The frame beams of our positioner are hollow, and something has to close their ends and hold two M8 screws there. The screws sit 22 mm to each side of the middle. Most of them hold a cover; at a column's foot they hold the foot plate, where you should allow for a pull of 16 kN in all.

The bore is 88 mm square with 8 mm corner radii, as rolled, so it isn't exact. The piece must end flush with the beam. Near some ends, M8 taps come through the 11 mm wall at 30 mm to each side of its middle, and need at least 4 mm of free depth behind it. Whoever fits it works alone and has no fixture. Eighteen go into each machine, 54 a year.

A plate welded inside the bore does this with one laser-cut outline. S235 welds easily, and 12 mm of thickness gives M8 a thread of 1.5 diameters. At 16 kN each screw takes 8 kN.

The body is 86 mm square, so it has 1 mm of gap to the rolled bore on each side. On one side a foot 40 mm wide reaches out by that 1 mm. The plug stands on it at the right height while it is tacked, and no fixture is needed.

The corners have a radius of 32 mm. At the near edge of a tap, 26 mm from the middle, the outline lies 4.7 mm inside the bore, so the tap can run through. The flats that remain, three of 22 mm and the foot's 32 mm, take the weld: 16 kN over 98 mm is about 160 N/mm.

The M8 holes are tapped after welding, so heat and spatter can't spoil the threads. The plug gets its coat together with its beam.

The model, in CadQuery:

```python
"""Beam plug. It clears the rolled bore and its corners, and stands on its foot while it is welded."""

import cadquery as cq

BOTH = (-1, 1)
CORNER_R = 4
BEAM_STOCK = 120
BEAM_STOCK_WALL = 16
BEAM_BORE = BEAM_STOCK - 2 * BEAM_STOCK_WALL
PLUG, PLUG_T, PLUG_R, PLUG_FOOT = BEAM_BORE - 2, 12, 32, 40  # its corners clear a tap that runs through the beam's wall
CAP_SCREW = 22

CAP_HOLES = [(s * CAP_SCREW, 0) for s in BOTH]

foot = (
    cq.Workplane("XY", origin=(0, -BEAM_BORE / 4, 0))
    .box(PLUG_FOOT, BEAM_BORE / 2, PLUG_T, centered=(True, True, False))
    .edges("|Z")
    .fillet(CORNER_R)
)

result = (
    cq.Workplane("XY")
    .box(PLUG, PLUG, PLUG_T, centered=(True, True, False))
    .edges("|Z")
    .fillet(PLUG_R)
    .union(foot)
    .faces(">Z")
    .workplane(origin=(0, 0, 0))
    .pushPoints(CAP_HOLES)
    .hole(8)
)
```
